A sensing insole for a right trainer, size 43, needs a soft sheet below its sensors and another above, 100 sheets a year. The whole insole may be 4 mm high, and the sensors with the filling between them take 1.5 mm. The shoe's floor is 267 mm long, from 60 mm behind the leg's axis to 207 mm ahead, and about 62 mm wide at the heel, 70 mm at the waist and 82 mm at the ball. Its middle lies 4 mm to the left of the leg's axis, towards the other foot. Seven sensors, 16 mm across, lie between 30 mm behind the axis and 180 mm ahead. The sheets are bonded to the filling, bear a walker's full weight, and get damp with sweat.

Two sheets share 2.5 mm of height. At 1 mm each the insole comes to 3.5 mm and leaves some room for a thick sock. Foam cushions the sensors' edges and lets the sole flex.

The outline follows the shoe's floor a little inside its walls: 258 mm long and 79 mm wide at the ball, with large radii along the sides. The sheet therefore lies flat without curling up at the rim, and still reaches past every sensor.

It has no holes and no top or bottom features, so one shape serves above and below. It is cut from sheet by laser, which needs no die and lets the outline change with the wearer's shoe size.

The model, in CadQuery:

```python
"""Insole layer."""

import math
import cadquery as cq

INSOLE = [(-33, -56, 28), (25, -56, 28), (30, 45, 200), (37, 135, 110), (17, 202, 22), (-25, 202, 22), (-45, 135, 110), (-38, 45, 200)]
INSOLE_T = 1


def rounded(points):
    """The closed outline inside corners (x, y, radius)."""
    arcs = []
    for a, b, c in zip(points[-1:] + points, points, points[1:] + points[:1]):
        corner, r = cq.Vector(*b[:2]), b[2]
        u, v = (cq.Vector(*a[:2]) - corner).normalized(), (cq.Vector(*c[:2]) - corner).normalized()
        half = math.acos(u.dot(v)) / 2
        arcs.append((corner + u * (r / math.tan(half)), corner + (u + v).normalized() * (r * (1 / math.sin(half) - 1)), corner + v * (r / math.tan(half))))
    sketch = cq.Workplane("XY").moveTo(arcs[-1][2].x, arcs[-1][2].y)
    for start, middle, end in arcs:
        sketch = sketch.lineTo(start.x, start.y).threePointArc((middle.x, middle.y), (end.x, end.y))
    return sketch.close()


outline = rounded(INSOLE)
thickness = INSOLE_T

result = outline.extrude(thickness)
```
